This plate joins guides, ball screw and table in a linear stage. Origin: its centre, at the guide blocks' tops; y toward the motor, z up.

- Four blocks, 20 × 39.9, at (±35, ±28.5); M3 threads, 3 deep, at ±7.5, ±8 from each centre.
- Nut bracket below, on 1 mm shims: M3 threads at x −21 and 1, y −40 and −26; 3 mm dowels at y −33 rise to z 4. Bracket and nut reach z 3, 14 wide around x −10, y −44 to −2.
- At the rear stop a support, 25 wide, centred on x −10, reaches z 7 and in to y 9.5.
- Table on top, at z 10: M4 screws at x ±38, y 0 and ±25; 3 mm dowels, pressed into this plate, at (−36, −10) and (36, 10).
- Dust-cover flaps: z 12.5, at y ±44 to ±50; M2 screws at x ±17 and ±29, y ±47.
- Limit flag below, against a face at z −2.5: M2.5 screws at x 16.5, y −34.5 and −25.5.
- Stop pads: x 7.25 to 17.25, z −2.5 to 5.5.
- 10 mm screw heads pass at (±25, 0).

Trough: 92 wide. Loads: 250 N down, 1,300 N thrust. 300 a year.

Milled 6061-T6, 91 mm wide in the 92 mm trough and 10 mm thick. The block pads, bracket seat and locating flank are cut in one set-up.

That flank belongs to a 2.5 mm keel from x = 4.5 to 25. It presses against the right-hand blocks and sets the carriage square; the left-hand blocks find their own place. The keel's ends also give the stop pads their full height.

The M3 heads bear on 5.3 mm of metal, so 8 mm screws engage 2.7 of the blocks' 3 mm. The outer head seats open sideways, because a closed seat would leave no wall.

The bracket's dowels enter slots 3.03 mm wide and 3.6 long across the travel. They take the thrust at 650/(3·3.4) = 64 MPa. The bracket can settle 0.2 mm sideways, as far as its screws' 3.4 mm holes allow.

A tunnel 27 wide and 7.7 deep passes over the rear support. Its roof is only 2.3 mm thick and relies on the table bolted above. End ribs, 2.5 mm high, carry the flaps.

The part in CadQuery (millimetres):

```python
"""Carriage, drawn from the brief's origin. SEAT_Z, CARRIAGE_Z, TABLE_Z and FLAP_Z are heights above the stage's mounting face, 20 mm below that origin."""

from math import copysign
import cadquery as cq


def grid(xs, ys):
    return [(x, y) for x in xs for y in ys]


def both(value, about=0):
    return (about - value, about + value)


PITCH = {2: 0.4, 2.5: 0.45, 3: 0.5, 4: 0.7, 6: 1}
TAP_DRILL = {2: 1.6, 2.5: 2.05, 3: 2.5, 4: 3.3, 6: 5}
CLEARANCE = {2: 2.4, 2.5: 2.9, 3: 3.4, 4: 4.5, 6: 6.6}
COUNTERBORE = {3: 6, 4: 8, 6: 11}
DOWEL_PRESS = 2.98
DOWEL_SLIP = 3.03
EDGE_BREAK = 0.3
TABLE = 100
AXIS_X = -10
SEAT_Z = 10  # the rail seats
MOUNT_X = 25
RAIL_X = 35
GUIDE_W = 20
GUIDE_H = 10
GUIDE_HOLES = grid(both(7.5), both(8))
GUIDES = grid(both(RAIL_X), both(28.5))
GUIDE_SCREWS = [(x + u, y + v) for x, y in GUIDES for u, v in GUIDE_HOLES]
TABLE_Z = 39
TABLE_T = 9
TABLE_GRID = 25
TABLE_SCREWS = grid(both(38), (-TABLE_GRID, 0, TABLE_GRID))
ACCESS_HOLES, ACCESS_D = grid(both(MOUNT_X), [0]), 12.5
TABLE_DOWELS = [(-36, -10), (36, 10)]
CARRIAGE_W, CARRIAGE_Z = 91, SEAT_Z + GUIDE_H
CARRIAGE_T = TABLE_Z - TABLE_T - CARRIAGE_Z
FLAP_Z = 32.5  # the dust covers' flaps are clamped at this height, on the end ribs
RIB_W, RIB_T, RIB_H = 88, 6, FLAP_Z - CARRIAGE_Z - CARRIAGE_T
KEEL_X, KEEL_H = (4.5, RAIL_X - GUIDE_W / 2), 2.5  # its flank is the datum for the right-hand blocks, and its ends meet the bumpers
INNER_GUIDE_SCREWS = [(x, y) for x, y in GUIDE_SCREWS if abs(x) < RAIL_X]
OUTER_GUIDE_SCREWS, HEAD_SLOT_W = [(x, y) for x, y in GUIDE_SCREWS if abs(x) > RAIL_X], 6.2  # their seats open to the sides
CARRIAGE_GRIP, POCKET_R = 5.3, 3.5  # metal under the M3 heads
TUNNEL_W, TUNNEL_H, TUNNEL_Y = 27, 7.7, 7  # passes over the rear support
RECESS_DEPTH, RECESS_PLAY = 3.5, 0.5  # for the nut and the bracket's tongue
DOWEL_SLOT_L, DOWEL_SLOT_DEPTH = 3.6, 5  # the bracket's dowels carry the thrust, and let it settle sideways on the screw
BRACKET_Y = -44
BRACKET_L = 22
TONGUE_W = 14
BRACKET_HOLE_X = 11
BRACKET_HOLE_YS = both(7)
BRACKET_HOLES = grid(both(BRACKET_HOLE_X), [BRACKET_L / 2 + y for y in BRACKET_HOLE_YS])
BRACKET_PINS = grid(both(BRACKET_HOLE_X), [BRACKET_L / 2])
BRACKET_SCREWS, BRACKET_DOWELS = ([(AXIS_X + x, BRACKET_Y + y) for x, y in holes] for holes in (BRACKET_HOLES, BRACKET_PINS))
STRIP_W = 6
STRIP_THREAD = 5
STRIP_INNER, STRIP_OUTER = 17, 29
RIB_XS = (*both(STRIP_INNER), *both(STRIP_OUTER))
RIB_STRIP_YS = both((TABLE - STRIP_W) / 2)
RIB_STRIP_SCREWS = grid(RIB_XS, RIB_STRIP_YS)
FLAG_X = 10.5
FLAG_Y = -30
FLAG_THREAD = 6
FLAG_HOLES = grid([6], both(4.5))
FLAG_SCREWS = [(FLAG_X + x, FLAG_Y + y) for x, y in FLAG_HOLES]


def level(z):
    """A horizontal workplane at height z."""
    return cq.Workplane("XY", origin=(0, 0, z))


def drilled_depth(size, thread):
    return thread + 3 * PITCH[size]


def pocket(xs, ys, radius, amount):
    return (
        cq.Workplane("XY")
        .box(xs[1] - xs[0], ys[1] - ys[0], amount, centered=False)
        .edges("|Z")
        .fillet(radius)
        .translate((xs[0], ys[0], 0))
    )


TUNNEL = (both(TUNNEL_W / 2, AXIS_X), (TUNNEL_Y, TABLE / 2 + POCKET_R))
NUT_RECESS = (both(TONGUE_W / 2 + RECESS_PLAY, AXIS_X), (BRACKET_Y - POCKET_R, TUNNEL_Y + POCKET_R))

sink = CARRIAGE_T - CARRIAGE_GRIP
on_base = (True, True, False)

ribs = (
    level(CARRIAGE_T)
    .pushPoints(grid([0], both((TABLE - RIB_T) / 2)))
    .box(RIB_W, RIB_T, RIB_H, centered=on_base)
)
keel = (
    level(-KEEL_H)
    .center(sum(KEEL_X) / 2, 0)
    .box(KEEL_X[1] - KEEL_X[0], TABLE, KEEL_H, centered=on_base)
    .faces("<Z")
    .edges("|Y")
    .chamfer(EDGE_BREAK)
)
carriage = (
    cq.Workplane("XY")
    .box(CARRIAGE_W, TABLE, CARRIAGE_T, centered=on_base)
    .union(ribs)
    .union(keel)
    .cut(pocket(*TUNNEL, POCKET_R, TUNNEL_H))
    .cut(pocket(*NUT_RECESS, POCKET_R, RECESS_DEPTH))
)

# slots for the bracket's dowels
(left, dowel_y), (right, _) = BRACKET_DOWELS
slot_mouths = cq.selectors.BoxSelector(
    (left - DOWEL_SLOT_L, dowel_y - DOWEL_SLIP, -0.1),
    (right + DOWEL_SLOT_L, dowel_y + DOWEL_SLIP, 0.1),
    boundingbox=True,
)
carriage = (
    carriage.copyWorkplane(level(0))
    .pushPoints(BRACKET_DOWELS)
    .slot2D(DOWEL_SLOT_L, DOWEL_SLIP)
    .cutBlind(DOWEL_SLOT_DEPTH)
    .edges(slot_mouths)
    .chamfer(EDGE_BREAK)
)

# holes from the top face
carriage = (
    carriage.copyWorkplane(level(CARRIAGE_T))
    .pushPoints(INNER_GUIDE_SCREWS + BRACKET_SCREWS)
    .cboreHole(CLEARANCE[3], COUNTERBORE[3], sink)
    .pushPoints([(copysign(CARRIAGE_W / 2, x), y) for x, y in OUTER_GUIDE_SCREWS])
    .slot2D(CARRIAGE_W - 2 * abs(OUTER_GUIDE_SCREWS[0][0]) + HEAD_SLOT_W, HEAD_SLOT_W)
    .cutBlind(-sink)
    .pushPoints(OUTER_GUIDE_SCREWS)
    .hole(CLEARANCE[3])
    .pushPoints(ACCESS_HOLES)
    .hole(ACCESS_D)
    .pushPoints(TABLE_SCREWS)
    .hole(4)
    .pushPoints(TABLE_DOWELS)
    .cskHole(DOWEL_PRESS, DOWEL_PRESS + 2 * EDGE_BREAK, 90)
)

# threads for the flag, from under the keel
carriage = (
    carriage.copyWorkplane(level(-KEEL_H))
    .pushPoints(FLAG_SCREWS)
    .circle(2.5 / 2)
    .cutBlind(FLAG_THREAD)
    .pushPoints(FLAG_SCREWS)
    .circle(TAP_DRILL[2.5] / 2)
    .cutBlind(drilled_depth(2.5, FLAG_THREAD))
)

# threads for the strips, on the ribs
carriage = (
    carriage.copyWorkplane(level(CARRIAGE_T + RIB_H))
    .pushPoints(RIB_STRIP_SCREWS)
    .hole(2, STRIP_THREAD)
    .pushPoints(RIB_STRIP_SCREWS)
    .hole(TAP_DRILL[2], drilled_depth(2, STRIP_THREAD))
)

result = carriage
```
